- Keeps the heat of a 90 W foil heater in the plate below it, instead of in the lid above.
- Lies on the heater, 124 x 87 with 3 mm corners, at about 110 °C. Datum: heater centre.
- Kept clear: a lead screw's nut, 14 mm across, on centre, and four springs, 13.6 mm across, at ±46, ±26.
- A thermal cut-out, 20 x 7.5 x 3.5 at (0, 26), and a thermistor, 8 x 4 x 1.5 at (22, 26), must touch the heater itself. Their leads leave beside them.
- The nut's carriage comes down to 7 mm above the heater.
- No more than 20 W may pass upward with the lid's air at 25 °C.
- Yearly need: 3,000.

At 110 °C most foams age, so this is aramid felt. It is flat and soft, and a steel-rule die cuts it in one stroke.

Felt conducts about 0.04 W/m K. At 2 mm and 93 cm², with 85 °C across it, 0.04 x 0.0093 x 85 / 0.002 = 16 W passes, within the limit. It also stays 5 mm below the carriage at its lowest.

The outline is the heater's own. An 18 mm hole clears the nut by 2 mm all round, and four 15 mm holes clear the springs by 0.7 mm.

Cut-out and thermistor share one window, 46 x 12 mm, which also leaves room for their leads. Every web is at least 7 mm wide.

The part in build123d (millimetres):

```python
"""Insulation."""

from build123d import *

SIDES = (-1, 1)


def pairs(x, *others):
    """Places left and right of the middle."""
    return [(s * x, other) for other in others for s in SIDES]


PLATE_Z = 204.5
PLATE_T = 4.5
BRIDGE_Z = 227.5
CARRIAGE_T = 3
POSTS = pairs(46, -26, 26)
CARRIAGE_Z = BRIDGE_Z - 2 - CARRIAGE_T
HEATER = (124, 87)
PAD_T = 2
CUT_OUT = (0, 26)
LID_SENSOR = (22, 26)
NUT_D = 14
PLATE_SPRING = (1.3, 13.6, 2.5, 17.5, CARRIAGE_Z - PLATE_Z - PLATE_T)


def heater_outline():
    with BuildSketch() as outline:
        RectangleRounded(*HEATER, 3)
        Circle(NUT_D / 2 + 2, mode=Mode.SUBTRACT)
        with Locations(*POSTS):
            Circle(PLATE_SPRING[1] / 2 + 0.7, mode=Mode.SUBTRACT)
    return outline.sketch


with BuildPart() as pad:
    with BuildSketch():
        add(heater_outline())
        with Locations(((CUT_OUT[0] + LID_SENSOR[0]) / 2 - 3, CUT_OUT[1])):
            RectangleRounded(46, 12, 2, mode=Mode.SUBTRACT)
    extrude(amount=PAD_T)

result = pad.part
```
